A spraying robot of about 1,010 kg rolls on a path with a swivel castor under each corner of its handle end. This part carries one castor and passes its load into the welded frame.

- Datum: the castor's swivel axis, at the castor's top face.
- Castor: top plate 140 × 110 mm, four M10 bolts at 105 mm across the robot and 80 mm along it. The wheel trails by 45 mm.
- Frame: two steel cross plates face each other 100 mm before and behind the axis. An upright web, 5 mm thick, stands on this part with its outer face 75 mm outboard.
- Load: 1.5 kN, or 3 kN when one castor carries both shares.
- Wet floor, fertiliser and pesticide.
- 200 a year.

The castor needs a flat face with four holes, and the frame offers steel on three sides. A plain laser-cut plate in S235, welded in and coated with the frame, does it without a fold.

Its 200 mm length fills the gap between the cross plates. The 150 mm width ends flush with the web and covers the castor's plate. The holes are 11 mm for M10.

Thickness follows from the 3 kN case. With the wheel trailing 45 mm, the nearer cross plate carries 1,500 + 675 = 2,175 N. That acts 60 mm from the bolt row: 130 N m. Across the 128 mm left between the holes, 8 mm gives 96 MPa, even if I ignore the web. On the same reckoning a 5 mm plate would reach 245 MPa, beyond the steel's yield.

CAD program (CadQuery, mm):

```python
"""Castor seat."""

import cadquery as cq

END_X = 410
END_Y = 945
FRONT_Y = -745
PLATE_T = 8
CASTOR_X = 335
CASTOR_PITCH = (105, 80)
CLEAR = {3: 3.4, 4: 4.5, 5: 5.5, 6: 6.6, 8: 9, 10: 11, 14: 15}

seat = (
    cq.Workplane("XY")
    .rect(2 * (END_X - CASTOR_X), END_Y + FRONT_Y)
    .extrude(PLATE_T)
    .faces(">Z")
    .workplane(origin=(0, 0, PLATE_T))
    .rarray(*CASTOR_PITCH, 2, 2)
    .hole(CLEAR[10])
)

result = seat
```
